Under each rear arm of a crop drone hangs a spray head. Its hollow stalk is made in two halves that meet on the arm's middle plane; this is the right half.

Datum: the arm's axis below the rotor; x outward along the arm, y up.

- Above, the stalk grips two lugs that end at y = −44 and run past it both ways along the arm. Each is 7 mm thick; with the 2 mm slit between them they measure 16 mm across. M4 screws cross them at x = −6 and 13, y = −36.
- Below, it holds a motor 38 mm across and 63 mm long. The motor's upper end is centred at x = 3.5, y = −202, and its axis leans 30°, lower end inboard. An M3 thread in its side lies 8 mm below that end.
- A 4 mm lead enters from the outboard side and runs inside to the motor's upper end.
- The head weighs about 0.45 kg, turns at 15,000 rpm and sees 2 g.
- Spray chemicals and rotor wash.
- 600 a year.

A 2 g jolt along the arm gives 9 N × 0.2 m = 1.8 N·m at the lugs, or about 95 N on each of two screws 19 mm apart. A moulded shell in glass-filled nylon bears that easily, and the volume repays the tool.

Along the stalk the shell reaches 15 mm out from the middle plane, with a 2.5 mm wall and 2° of draft, and is open toward that plane. It leaves the mould without slides, and the lead is laid in before the halves close. The lead's entry is cut half into this edge for the same reason.

Inside, two bosses reach in to the lugs, so the M4 screws clamp solid plastic and not a hollow wall. Outside, each screw has a flat pad 10 mm across, level with the outer face. The 5 mm round along the top edge starts at about y = −35.4, so without the pad nearly half of each seat is missing and the upper edge of a 7 mm nut hangs about 0.9 mm clear.

At the foot a half cup with a 3 mm wall takes the top 19 mm of the motor. Ears 27.5 mm either side of its axis draw the halves together, and an M3 screw keys the motor against turning.

The edge of each half stands 0.3 mm back from the middle plane. Edges on that plane meet just as the cup closes to 38 mm and the bosses to 16 mm, so a cup moulded 0.1 mm large leaves the motor loose, and lugs drawn together at their slit leave the bosses short. The 0.6 mm between the edges lets the screws draw both tight. The left half's designer is asked for the same 0.3 mm, and for the same pads under the screws' heads.

CAD program (CadQuery, mm):

```python
"""Right stalk shell."""

import math
import cadquery as cq

CLEAR = {3: 3.4, 4: 4.5, 5: 5.5, 6: 6.6, 8: 9.0}  # ISO 273 medium
DRAFT, SHELL_GAP = 1.5, 0.3  # halves that clamp stand so far off their middle plane
MOUNT_LUG, MOUNT_LUG_Z, MOUNT_SCREW_Z = 8, -44, -36
STALK_SCREW_X = (-6, 13)
NECK, HEAD_LEAN = (5, -199), 30
STALK_HALF, STALK_WALL, STALK_LEAD_Z = 15, 2.5, -58
STALK_OUTLINE = [(-16, -30), (23, -30), (23, -50), (21, -66), (22, -211), (-15, -190), (-14, -150), (-8, -66), (-16, -50)]
SPRAY_MOTOR_D, SPRAY_MOTOR_Z, SPRAY_CLAMP, SPRAY_EAR = 38, (-66, -3), 19, (27.5, -11, 4)


def peg(point, way, d, length, draft=DRAFT):
    """A moulded boss or core pin: d at the point, narrowing along way."""
    tip = d / 2 - length * math.tan(math.radians(draft))
    return cq.Solid.makeCone(d / 2, tip, length, cq.Vector(point), cq.Vector(way))


LEAN = math.radians(HEAD_LEAN)
STALK_HEAD = cq.Plane(origin=(*NECK, 0), xDir=(math.cos(LEAN), -math.sin(LEAN), 0), normal=(0, 0, 1))  # in the shell's plane: y up the motor's axis
STALK_KEY = (0, SPRAY_EAR[1])  # a screw into each side of the motor
STALK_EARS = [(x, SPRAY_EAR[1]) for x in (-SPRAY_EAR[0], SPRAY_EAR[0])]
STALK_SCREWS = [(x, MOUNT_SCREW_Z) for x in STALK_SCREW_X]


def stalk_plan(inset):
    corners = [cq.Vector(x, y, 0) for x, y in reversed(STALK_OUTLINE)]
    face = cq.Face.makeFromWires(cq.Wire.makePolygon(corners, close=True))
    plan = face.fillet2D(20, [v for v in face.Vertices() if -160 < v.Y < -40]).outerWire()
    return plan.offset2D(-inset)[0] if inset else plan


def stalk_body(inset):
    return (
        cq.Workplane("XY")
        .add(stalk_plan(inset))
        .toPending()
        .extrude(STALK_HALF - inset, taper=2)
        .faces(">Z")
        .edges()
        .fillet(5 - inset)
    )


def stalk_openings():
    """The motor's seat, its lead's way to it, the room for the mount's lugs, and the lead's way in."""
    r, top = SPRAY_MOTOR_D / 2, SPRAY_MOTOR_Z[1]
    seat = (
        cq.Workplane(STALK_HEAD)
        .polyline([(0, top - 30), (r, top - 30), (r, top), (0, top + 0.6)])
        .close()
        .revolve(360, (0, 0), (0, 1))
    )
    motor_lead = cq.Workplane(obj=cq.Solid.makeCylinder(4, 6, STALK_HEAD.toWorldCoords((0, top, 0)), STALK_HEAD.yDir))
    depth = 1 - MOUNT_LUG_Z
    lugs = cq.Workplane("XY", origin=(0, -depth / 2, 0)).rect(80, depth).extrude(MOUNT_LUG, taper=2)
    lead = cq.Workplane("YZ", origin=(12, STALK_LEAD_Z, 0)).circle(3.5).extrude(20)
    return [seat, motor_lead, lugs, lead]


def stalk_shell():
    """Half the stalk, open toward -z; its lower end holds the motor."""
    r, top = SPRAY_MOTOR_D / 2 + 3, SPRAY_MOTOR_Z[1]
    cup = (
        cq.Workplane(STALK_HEAD)
        .polyline([(0, top - SPRAY_CLAMP + 0.8), (r, top - SPRAY_CLAMP), (r, top + 2), (0, top + 3.5)])
        .close()
        .revolve(360, (0, 0), (0, 1))
    )
    ears = (
        cq.Workplane(STALK_HEAD)
        .pushPoints([STALK_KEY])
        .slot2D(2 * SPRAY_EAR[0] + 12, 12)
        .extrude(SPRAY_EAR[2], taper=DRAFT)
    )
    shell = stalk_body(0).union(cup).union(ears)
    shell = shell.union(peg(STALK_HEAD.toWorldCoords((*STALK_KEY, r - 2)), (0, 0, 1), 9, 2.5))
    for x, y in STALK_SCREWS:  # flat seats where the top edge is round; 0.02 proud, to leave no sliver
        shell = shell.union(peg((x, y, STALK_HALF - 4), (0, 0, 1), 10.2, 4.02))
    shell = shell.cut(stalk_body(STALK_WALL))
    for x, y in STALK_SCREWS:
        shell = shell.union(peg((x, y, STALK_HALF - 1), (0, 0, -1), 9.5, STALK_HALF - 1 - MOUNT_LUG))
    for opening in stalk_openings():
        shell = shell.cut(opening)
    # out through the pads
    shell = shell.cut(cq.Workplane(STALK_HEAD).pushPoints(STALK_EARS).circle(CLEAR[4] / 2).extrude(STALK_HALF + 1))
    shell = shell.cut(cq.Workplane("XY").pushPoints(STALK_SCREWS).circle(CLEAR[4] / 2).extrude(STALK_HALF + 1))
    shell = shell.cut(cq.Workplane(STALK_HEAD).pushPoints([STALK_KEY]).circle(CLEAR[3] / 2).extrude(r + 1))
    return shell.cut(cq.Workplane("XY", origin=(0, 0, SHELL_GAP)).rect(600, 600).extrude(-50))


result = stalk_shell().mirror("XY")
```
